On a battery cart, the main isolator and main fuse must hang under a frame beam, where a hand reaches them through two windows in the side. Taking the isolator's axis as datum, the beam's flat underside is 97 mm above; the isolator needs a 22.3 mm hole and has a 68 mm square body behind. The fuse holder, 130 x 40 mm, sits in front with its middle 160 mm aft at the same height, on two M4 screws 110 mm apart. Another fitting ends 70 mm forward of the datum. Allow a 100 N pull on the isolator's key, indoors; 100 are needed a year.

Both devices face the same way and hang from the same beam, so one flat plate carries them. It is laser-cut from 6 mm S235, tapped for the fuse holder and welded along its top edge to the beam, then painted with the frame.

It reaches 45 mm forward of the isolator and 45 below, which covers the 68 square body and stays 25 clear of the fitting in front. Aft it runs to 240, past the fuse holder's end at 225.

A 100 N pull, 97 mm below the weld, bends the 285 mm wide root with 9.7 N m, about 6 MPa. Strength therefore doesn't set the thickness: 6 mm takes the M4 threads without nuts behind. The screws are 10 long and pass through the fuse holder's 6 mm feet, so 4 mm of thread engages, one diameter, which is enough in steel for so light a part. The two lower corners are rounded to 15, since hands work there.

CAD program (FreeCAD, mm):

```python
"""Isolator plate."""

import FreeCAD as App
import Part
from FreeCAD import Vector

DECK = 640
FACING_T = 3
DECK_T = 10
FRAME_TOP = DECK - FACING_T - DECK_T
PANEL_HOLE = 22.3  # IEC 60947-5-1 hole for 22 mm devices
ISOLATOR = (-150, 330)
ISOLATOR_PLATE = (90, 6)
FUSE_AFT, FUSE_PITCH, FUSE_WINDOW = 160, 110, (160, 110)  # the main fuse sits beside the isolator, behind a window of its own
BEAM_H = 200
BEAM_Z = FRAME_TOP - BEAM_H


def holes(shape, d, points):
    """Through holes along z."""
    box = shape.BoundBox
    drills = [Part.makeCylinder(d / 2, box.ZLength + 2, Vector(x, y, box.ZMin - 1)) for x, y in points]
    return shape.cut(drills)


wide, thick = ISOLATOR_PLATE
plate = Part.makeBox(
    wide / 2 + FUSE_AFT + FUSE_WINDOW[0] / 2,
    BEAM_Z - ISOLATOR[1] + wide / 2,
    thick,
    Vector(-wide / 2, -wide / 2, 0),
)
corners = [
    e for e in plate.Edges
    if e.BoundBox.ZLength > thick / 2 and abs(e.CenterOfMass.y + wide / 2) < 0.01
]
plate = plate.makeFillet(15, corners)
plate = holes(plate, PANEL_HOLE, [(0, 0)])
plate = holes(plate, 4, [(FUSE_AFT + s * FUSE_PITCH / 2, 0) for s in (-1, 1)])  # M4

result = plate
Part.show(result)
```
